Servo motor's body, 50,000 a year. From the flange face; x right seen from ahead, y up, depth rearward, mm.
- Machine: 40 square flange; two M4 screws with 9 washers, from behind, at (−16.3, 16.3) and opposite.
- Front shield: 36.9 rim to depth 4.8; 23.98 sealed hub to 9; three M3 on a 29 circle, first on top, in thread sealant, as their holes run through.
- Bonded stator: 35.94 across, depth 14.5 to 50.2; potted ends from 9.7 (34.9 across) to 59.4; 2.7 peg at (0, −14.7), tip at 7.3.
- Rear shield at 66: 35.98 sealed spigot; M3 at (−14.9, 16.3) and quarter turns; 2.5 dowel at (−11.5, −16.5); M2 tips 1 deep at (−16.4, 11.3) and opposite.
- Power receptacle: 28 × 16.6 at depth 54, 19.4 up, sealed on a 17.4 × 13.6 line; M2 at x ±11.4, 0 and ±6 along; phase pins at depth 57.7, x −4.8 to 1.6; M2 earth stud at x 4.8.
Shaft load: 68 N.

Flange, body, screw room and receptacle pad are wanted in one light piece that carries heat, 50,000 times a year. That suits die-cast A380, with the fits bored afterwards.

The 36 mm stator bore leaves 1 mm at the flats of a 38 mm body. The stator has 0.06 mm of play for adhesive, so these walls carry no shrink load. The bore steps down to 35 mm at 14.5 mm depth, which stops the stack.

Flutes in two opposite corners take the M4 screws. They are cut deeper just behind the flange, to 11.6 mm from the axis, because the 9 mm washer needs 4.5 mm round the screw.

The front wall has a 24 mm bore that centres the shield's hub, and is 4.7 mm thick for the M3 threads. A 3.1 mm pocket takes the stator's peg and clocks it. A drafted window, 10.9 × 4.3 mm at the pad, lets the phase pins through, and a small boss carries the earth thread.

The model, in FreeCAD:

```python
"""Housing. z = 0 is the flange face and Z points ahead, so depths are negative here."""

import FreeCAD as App
import Part
from FreeCAD import Vector
from math import cos, radians, sin, tan

FLANGE, FLANGE_T, FLANGE_R, FLANGE_BREAK, FLANGE_BLEND = 40, 5.8, 3, 0.3, 0.5
MOUNT_PCD, MOUNT_D, MOUNT_ANGLE = 46, 4.3, 135
LEAD_IN = 0.3
DIE_DRAFT = 3
DRILL_POINT = 118
M2, M3 = 2, 3
PITCH = {M2: 0.4, M3: 0.5}
CLEARANCE = {M2: 2.4, M3: 3.4}
BODY, BODY_R, HOUSING_END = 38, 2.5, -66
BAND, BAND_R, BAND_L = 38.4, 3, 2.2
FLUTE_AT, FLUTE_R, FLUTE_END = 12.3, 4, -50.3
RELIEF_AT, RELIEF_END = 11.6, -8.1  # each flute is deeper behind the flange, for a washer
GROOVE_Y, GROOVE_W, GROOVE_DEPTH, GROOVE_DRAFT, GROOVE_FROM, GROOVE_TO = 10, 2.2, 0.8, 15, -9, -60.5
PAD_Y, PAD_BOSS_R = 19.4, 2.4
WINDOW, WINDOW_R, WINDOW_DEPTH = (11, 4.4), 1.5, 5
EARTH_BOSS_D, EARTH_BOSS_H, EARTH_RELIEF = 3.6, 1.5, 0.6  # under the receptacle; the relief takes the run-out of the pin's thread
SEAT_D, SEAT_DEPTH = 37.1, 4.8
WALL_BORE, WALL_END, END_ROOM_D = 24, -9.5, 35
MOUTH_DEPTH = 0.6  # lead-ins for the O-rings
CORNER_SCREW = (-14.9, 16.3)  # one of four, a quarter turn apart
CORNER_THREAD, CORNER_DRILL = 8, 16  # two of the holes open into the flutes
TIP_ROOM = 2  # for the tips of the cover's screws
PAD_THREAD, PAD_DRILL = 3.4, 4
KEY_AT = (0, -14.7)
KEY_POCKET = (3.1, 2.5)
PIN_AT = (-11.5, -16.5)
PIN_D = 2.5
PIN_SUNK = 4
PIN_PRESS = 0.02
PIN_DRILL = (2.3, 4.6)
FRONT_SCREW_R = 14.5
STATOR_D = 36
STACK_FRONT = -14.5
POWER_AT = -54
BASE = (28, 16.6)
BASE_R = 2
POWER_SCREW_X = 11.4
PLUG_SCREW_Z = 6
POWER_PITCH = 3.2
CRANK = 3.7
COVER_SCREW = (-16.4, 11.3)

X, Y, Z = Vector(1, 0, 0), Vector(0, 1, 0), Vector(0, 0, 1)


def polar(r, angle):
    return r * cos(radians(angle)), r * sin(radians(angle))


def turned_copies(place, count):
    return [tuple(App.Rotation(Z, 360 / count * k).multVec(Vector(*place, 0)))[:2] for k in range(count)]


def lean(height, angle):
    return height * tan(radians(angle))


def placed(shape, placement):
    return shape.transformed(placement.toMatrix())


def roof(y, z=0):
    """A plane that looks up, y above the axis: its X runs across the motor and its Y to the rear."""
    return App.Placement(Vector(0, y, z), App.Rotation(X, -90))


def polygon(points):
    return Part.Face(Part.makePolygon([*points, points[0]]))


def rectangle(w, h, r=0, at=(0, 0), z=0):
    """The outline of a rectangle about a point, with corners of radius r."""
    x, y = at
    signs = [(1, 1), (-1, 1), (-1, -1), (1, -1)]
    corners = [Vector(x + i * (w / 2 - r), y + j * (h / 2 - r), z) for i, j in signs]
    if not r:
        return Part.makePolygon([*corners, corners[0]])
    arcs = [Part.makeCircle(r, c, Z, 90 * k, 90 * k + 90) for k, c in enumerate(corners)]
    edges = []
    for k, arc in enumerate(arcs):
        following = arcs[(k + 1) % 4]
        edges += [arc, Part.makeLine(arc.Vertexes[-1].Point, following.Vertexes[0].Point)]
    return Part.Wire(edges)


def block(w, h, r, height, at=(0, 0), z=0):
    return Part.Face(rectangle(w, h, r, at, z)).extrude(Vector(0, 0, height))


def drafted_block(w, h, r, height, draft, at=(0, 0)):
    """A block that starts at z = 0 and narrows towards z = height."""
    inset = lean(abs(height), draft)
    end = rectangle(w - 2 * inset, h - 2 * inset, r - inset if r else 0, at, height)
    return Part.makeLoft([rectangle(w, h, r, at), end], True, True)


def section(points):
    """The half section (radius, z) of a round piece."""
    return polygon([Vector(r, 0, z) for r, z in points])


def drilled(d, depth, thread=None):
    """The half section of a blind hole that goes down from z = 0; thread is (diameter, length)."""
    mouth = [(thread[0] / 2, 0), (thread[0] / 2, -thread[1]), (d / 2, -thread[1])] if thread else [(d / 2, 0)]
    return section([(0, 0), *mouth, (d / 2, -depth), (0, -depth - d / 2 / tan(radians(DRILL_POINT / 2)))])


def plain(d, depth):
    return drilled(d, depth).revolve(Vector(), Z, 360)


def tapped(d, length, depth):
    return drilled(d - PITCH[d], depth, (d, length)).revolve(Vector(), Z, 360)


def from_end(x, y):
    """The place of a hole that is drilled from the rear end."""
    return App.Placement(Vector(x, y, HOUSING_END), App.Rotation(X, 180))


CORNER_SCREWS = turned_copies(CORNER_SCREW, 4)
MOUNT_HOLES = [polar(MOUNT_PCD / 2, MOUNT_ANGLE + a) for a in (0, 180)]
FRONT_SCREWS = [polar(FRONT_SCREW_R, 90 + 120 * k) for k in range(3)]
POWER_SCREWS = [(x, 0) for x in (-POWER_SCREW_X, POWER_SCREW_X)]
PLUG_SCREWS = [(x, y) for x, _ in POWER_SCREWS for y in (-PLUG_SCREW_Z, PLUG_SCREW_Z)]
POWER_PINS = [((k - 1.5) * POWER_PITCH, 0) for k in range(4)]
PHASE_PINS, EARTH_PIN = POWER_PINS[:3], POWER_PINS[3]
TAILS_X, TAILS_AT = PHASE_PINS[1][0], POWER_AT - CRANK
COVER_SCREWS = turned_copies(COVER_SCREW, 2)


def flute():
    """The room for a mounting screw, its washer and its key, along the upper corner at negative x."""
    rooms = []
    for at, end in ((FLUTE_AT, FLUTE_END), (RELIEF_AT, RELIEF_END)):
        rise, foot = FLANGE - at, -at - lean(BODY / 2 - at, DIE_DRAFT) / 2
        corner = polygon([Vector(foot, at, 0), Vector(foot + lean(rise, DIE_DRAFT), FLANGE, 0),
                          Vector(-FLANGE, FLANGE, 0), Vector(-FLANGE, at, 0)]).extrude(Vector(0, 0, HOUSING_END))
        middle = Vector(foot, at, HOUSING_END / 2)
        inner = min(corner.Edges, key=lambda e: e.CenterOfMass.distanceToPoint(middle))
        corner = corner.makeFillet(FLUTE_R, [inner])
        front = [(y, lean(y - RELIEF_AT, DIE_DRAFT / 2) - FLANGE_T) for y in (FLANGE, at)]
        side = [(at, end), (FLANGE, end - lean(rise, DIE_DRAFT / 2)), *front]
        length = polygon([Vector(0, y, z) for y, z in side]).extrude(Vector(-FLANGE, 0, 0))
        rooms.append(corner.common(length))
    return rooms[0].fuse(rooms[1]).removeSplitter()


def housing_outside():
    """The housing as the four slides of the die form it."""
    flange = block(FLANGE, FLANGE, FLANGE_R, -FLANGE_T)
    flange = flange.makeFillet(FLANGE_BLEND, [e for e in flange.Edges if e.CenterOfMass.z < -FLANGE_T + 0.01])
    flange = flange.makeChamfer(FLANGE_BREAK, [e for e in flange.Edges if e.CenterOfMass.z > -0.01])
    body = block(BODY, BODY, BODY_R, HOUSING_END + FLANGE_T, z=-FLANGE_T)
    band = block(BAND, BAND, BAND_R, -BAND_L, z=HOUSING_END + BAND_L)
    outside = flange.multiFuse([body, band]).removeSplitter()

    room = flute()
    outside = outside.cut(room).cut(room.rotated(Vector(), Z, 180))

    for way in (-1, 1):
        for y in (-GROOVE_Y, GROOVE_Y):
            groove = drafted_block(GROOVE_W, GROOVE_FROM - GROOVE_TO, 0, -GROOVE_DEPTH, GROOVE_DRAFT, (y, 0))
            groove = placed(groove, roof(BODY / 2, (GROOVE_FROM + GROOVE_TO) / 2))
            outside = outside.cut(groove.rotated(Vector(), Z, 90 * way))

    # Boss for the foremost M2 thread at negative x, standing in the flute
    boss_h = PAD_Y - FLUTE_AT
    boss = Part.makeCone(PAD_BOSS_R + lean(boss_h, DIE_DRAFT), PAD_BOSS_R, boss_h,
                         Vector(-POWER_SCREW_X, FLUTE_AT, POWER_AT + PLUG_SCREW_Z), Y)
    web = drafted_block(2 * PAD_BOSS_R - 0.4, 2 * PAD_BOSS_R, 0, boss_h, DIE_DRAFT,
                        (-POWER_SCREW_X, -PLUG_SCREW_Z + PAD_BOSS_R))
    outside = outside.multiFuse([boss, placed(web, roof(FLUTE_AT, POWER_AT))]).removeSplitter()

    # Pad for the power receptacle
    pad_h = PAD_Y - BODY / 2
    pads = [
        block(2 * FLUTE_AT - 1, BASE[1], BASE_R, pad_h),
        block(BASE[0], BASE[1] / 2 - POWER_AT + FLUTE_END - 0.4, BASE_R, pad_h,
              (0, (BASE[1] / 2 + POWER_AT - FLUTE_END) / 2 + 0.2)),
        block(BASE[0] / 2, BASE[1], BASE_R, pad_h, (BASE[0] / 4, 0)),
    ]
    pad = pads[0].multiFuse(pads[1:]).removeSplitter()
    outside = outside.fuse(placed(pad, roof(BODY / 2, POWER_AT))).removeSplitter()

    # Boss for the earth pin's thread
    earth = Part.makeCylinder(EARTH_BOSS_D / 2, EARTH_BOSS_H, Vector(EARTH_PIN[0], PAD_Y, POWER_AT), Y)
    return outside.fuse(earth).removeSplitter()


def window():
    """The way for the phase pins' tails, 1.5 clear of them all round."""
    way = drafted_block(*WINDOW, WINDOW_R, -WINDOW_DEPTH - 1, DIE_DRAFT, (TAILS_X, 0))
    return placed(way, roof(PAD_Y + 1, TAILS_AT))


seat, wall, room, bore = SEAT_D / 2, WALL_BORE / 2, END_ROOM_D / 2, STATOR_D / 2
inside = section([(0, 0), (seat + LEAD_IN, 0), (seat, -LEAD_IN), (seat, -SEAT_DEPTH), (wall + LEAD_IN, -SEAT_DEPTH), (wall, -SEAT_DEPTH - MOUTH_DEPTH),
                  (wall, WALL_END), (room, WALL_END), (room, STACK_FRONT), (bore, STACK_FRONT), (bore, HOUSING_END + MOUTH_DEPTH),
                  (bore + LEAD_IN, HOUSING_END), (0, HOUSING_END)]).revolve(Vector(), Z, 360)
housing = housing_outside().cut(inside)

# Window, and the pocket for the stator's key
key_d, key_depth = KEY_POCKET
holes = [window(), Part.makeCone(key_d / 2, key_d / 2 - lean(key_depth, DIE_DRAFT), key_depth, Vector(*KEY_AT, WALL_END))]
for x, y in MOUNT_HOLES:
    holes.append(Part.makeCylinder(MOUNT_D / 2, FLANGE_T + 1, Vector(x, y, -FLANGE_T - 1)))
    holes.append(Part.makeCone(MOUNT_D / 2, MOUNT_D / 2 + LEAD_IN, LEAD_IN, Vector(x, y, -LEAD_IN)))
for x, y in FRONT_SCREWS:
    holes.append(Part.makeCylinder(M3 / 2, -WALL_END + 1, Vector(x, y, WALL_END - 1)))
for x, y in CORNER_SCREWS:
    holes.append(placed(tapped(M3, CORNER_THREAD, CORNER_DRILL), from_end(x, y)))
for x, y in COVER_SCREWS:
    holes.append(placed(plain(CLEARANCE[M2], TIP_ROOM), from_end(x, y)))
for x, y in POWER_SCREWS + PLUG_SCREWS:
    holes.append(placed(tapped(M2, PAD_THREAD, PAD_DRILL), roof(PAD_Y, POWER_AT) * App.Placement(Vector(x, y, 0), App.Rotation())))
earth_top = Vector(EARTH_PIN[0], PAD_Y + EARTH_BOSS_H, POWER_AT)
holes.append(Part.makeCylinder(M2 / 2, EARTH_BOSS_H + WINDOW_DEPTH, earth_top, -Y))
holes.append(Part.makeCylinder(CLEARANCE[M2] / 2, EARTH_RELIEF, earth_top, -Y))
holes.append(placed(plain(*PIN_DRILL), from_end(*PIN_AT)))
holes.append(Part.makeCylinder((PIN_D - PIN_PRESS) / 2, PIN_SUNK, Vector(*PIN_AT, HOUSING_END)))
for hole in holes:
    housing = housing.cut(hole)

result = housing.removeSplitter()
Part.show(result)
```
